The underside of each half-wing on our 2.5 kg aircraft needs its outer skin. The wing's foam core is already closed, but it is soft and weak in twist.

Measure from the aircraft's centreline and aft from the wing's nose. The half-wing runs from a root face at 78 to a tip cap at 692. Its underside is flat from 10 aft; before that it curves up to the nose. Over the outer half the core ends at 147, ahead of the aileron. Cloth wound round the top comes under the nose as far back as 23, and from the rear as far forward as 137, and will be bonded over your piece.

A servo hatch, 62 along the span by 52, is centred 336.5 out and 102 aft, and must stay removable. The raised aileron twists the wing with about 0.5 N m. Four a year.

A single ply of carbon cloth, laid in epoxy, is enough. The wing's section encloses about 3,400 mm², so 0.5 N m makes a shear flow of 500 / (2 × 3,400) = 0.07 N/mm. In cloth 0.1 thick that is 0.7 MPa.

The piece is cut flat in one length, 614 × 137, from root face to tip cap, so no seam crosses the span. It starts at 10, where the flat begins, and ends at 147, where the outer half's core ends. The wound cloth then laps it by 13 in front and 10 behind, which closes the skin into a tube.

The only opening is for the servo hatch: 62.6 × 52.6, which gives 0.3 of room all round, with rounded corners. The shape is symmetrical through its thickness, so turned over it suits either wing. It is painted after the epoxy has cured.

CAD program (CadQuery, mm):

```python
"""Lower facing. Carbon cloth under the lower skin, in one piece from the root rib to the tip."""

import cadquery as cq

GLUE = 0.1
FIT = 0.3
CHORD = 205
UPPER = [(0, 8.3), (2.6, 12.9), (10, 18.6), (20, 22.6), (41, 26.6), (61, 27.6), (82, 26.9), (102, 24.9), (123, 21.8), (143, 17.8), (164, 13), (184, 7.6), (CHORD, 1.5)]
LOWER = [UPPER[0], (2, 3.6), (5.5, 0.8), (10, 0)]
STUB = 78
PANEL_JOINT = 296
TIP_JOINT = 692
CLOTH = 0.1
RIB = 3
SERVO_BAY = (PANEL_JOINT + RIB, 374)
AILERON_AXIS = (151, 13)
AILERON_NOSE = 3
AILERON_GAP = 0.8
PANEL_END = AILERON_AXIS[0] - AILERON_NOSE - AILERON_GAP - GLUE - CLOTH
SERVO_HATCH = (62, 52, 1.2)
SERVO_HATCH_U = 102

SERVO_BAY_X = sum(SERVO_BAY) / 2

hatch_opening = (
    cq.Workplane("XY", origin=(SERVO_BAY_X, SERVO_HATCH_U, 0))
    .rect(SERVO_HATCH[0] + 2 * FIT, SERVO_HATCH[1] + 2 * FIT)
    .extrude(CLOTH)
    .edges("|Z")
    .fillet(3 + FIT)
)

result = (
    cq.Workplane("XY", origin=(STUB, LOWER[-1][0], 0))
    .rect(TIP_JOINT - STUB, PANEL_END - LOWER[-1][0], centered=False)
    .extrude(CLOTH)
    .cut(hatch_opening)
)
```
